Design the rotating arm that sweeps dirt from corners toward a floor robot's suction mouth. Heights are above the floor.
- Drive: a shaft with a 4.4 mm square from 15 down to 10.6 mm, its corners rounded to 0.5 mm, its end tapped M2, 4 mm deep. 180 rpm, 0.08 N m at most.
- Above it, the robot's underside has a ring 21 mm across outside and 8 inside, which ends at 15.8 mm. Hair should not find its way into the shaft.
- The underside forms a dish at 18 mm, flat to a radius of 28 mm. From there it slopes down to 14 mm at a radius of 33 mm.
- Sweeping is done by bought nylon tufts, 3 mm thick, with roots 4 mm long.
- It hits chair legs and thresholds all day and must not break or mark them.
- The owner replaces it with a small screwdriver.

Knocks decide the material: a TPU arm bends aside and springs back, where a hard one would snap or scratch. It is moulded in one piece and parts along the middle of the arm.

The hub is a dome 25 mm across that covers the ring above it. A groove inside its skirt leaves a hollow round the shaft. The skirt ends at 15 mm, which alone would leave a slit of 0.8 mm open under the ring, and hair could wind in through it. So the skirt carries a rim round the ring, 22 mm across inside, that rises to 17 mm. It overlaps the ring by 1.2 mm, with a gap of 0.5 mm all round, and stays 1 mm below the dish. The boss inside the groove is 9.2 mm across at its open end and 9.6 at its root; the other way round, the mould would catch on it by 0.2 mm a side. The square socket is 4.4 mm deep. The shaft's flats reach 1.7 mm to each side of their middle. At 0.08 N m the socket's faces see about 80/(4 × 1.7 × 4.4 × 0.85) = 3.1 MPa, which TPU stands. One M2 screw holds the hub through a 2 mm floor, with its head sunk in the dome.

A single curved arm, 5.6 mm thick, forks into two sockets, so two tufts sweep side by side. The sockets are 3.08 mm wide and 4 mm deep, enough for the tufts' roots and a film of glue. Both point the same way, so one slide in the mould forms them.

The arm's end reaches 33.8 mm from the shaft's axis, under the slope of the dish. With its middle 12 mm above the floor, it would overlap that slope by 0.1 mm and rub on it at every turn. So the arm and both sockets have their middle at 11 mm, which leaves a gap of 0.9 mm. The dome's shoulder is full enough to bury the arm's root at that height.

The model, in CadQuery:

```python
"""Side brush, drawn upside down: z runs down along the shaft's axis, and z = 0 lies 12 mm above the floor."""

import cadquery as cq

DRAFT = 0.6
GLUE_GAP = 0.08
SMALL_D = 2.2
EAR_T = 2  # thickness of the floor under the screw's head
SIDE_TIPS = ((20.8, 11.2), (27.7, 14.6))
SIDE_DOME = 5.4
SIDE_SQUARE = 4.4
SIDE_SEAT = 1.4
SIDE_ARM_Z = 1  # middle of arm and sockets, low enough to pass under the dish's slope
SIDE = "XZ"  # x and z as they are, offsets run toward -y


def tuft_plane(tip):
    return cq.Plane(origin=(*tip, SIDE_ARM_Z), xDir=(0, 0, 1), normal=(0, 1, 0))


inner, outer = SIDE_TIPS
wrist = (outer[0], outer[1] - 4)

# the rim at -5 overlaps the ring above, and the dome buries the arm's root
brush = (
    cq.Workplane(SIDE)
    .moveTo(3.4, SIDE_DOME)
    .lineTo(0, SIDE_DOME)
    .lineTo(0, -3)
    .lineTo(11, -3)
    .lineTo(11.05, -5)
    .lineTo(12.4, -5)
    .lineTo(12.5, SIDE_ARM_Z)
    .threePointArc((8.8, 4), (3.4, SIDE_DOME))
    .close()
    .revolve(360, (0, 0), (0, 1))
)

path = (
    cq.Workplane("XY", origin=(0, 0, SIDE_ARM_Z))
    .moveTo(*outer)
    .lineTo(*wrist)
    .tangentArcPoint((8.3, -2.7), relative=False)
)
brush = brush.union(cq.Workplane(tuft_plane(outer)).circle(5.6 / 2).sweep(path))
brush = brush.union(cq.Workplane(tuft_plane(inner)).circle(5 / 2).extrude(-11.5))

groove = (
    cq.Workplane(SIDE)
    .polyline([(4.6, -3), (8.8, -3), (8.6, -0.2), (6.6, 2.1), (4.8, 3)])
    .close()
    .revolve(360, (0, 0), (0, 1))
)
square = (
    cq.Workplane("XY", origin=(0, 0, -3))
    .rect(SIDE_SQUARE + 0.15, SIDE_SQUARE + 0.15)
    .extrude(SIDE_SEAT + 3, taper=DRAFT)
)
head = (
    cq.Workplane("XY", origin=(0, 0, SIDE_DOME))
    .workplane(invert=True)
    .circle(4.5 / 2)
    .extrude(SIDE_DOME - SIDE_SEAT - EAR_T, taper=DRAFT)
)
screw = cq.Workplane("XY").circle(SMALL_D / 2).extrude(9)
brush = brush.cut(groove).cut(square).cut(head).cut(screw)

for tip in SIDE_TIPS:
    brush = brush.cut(cq.Workplane(tuft_plane(tip)).circle((3 + GLUE_GAP) / 2).extrude(-4))

result = brush
```
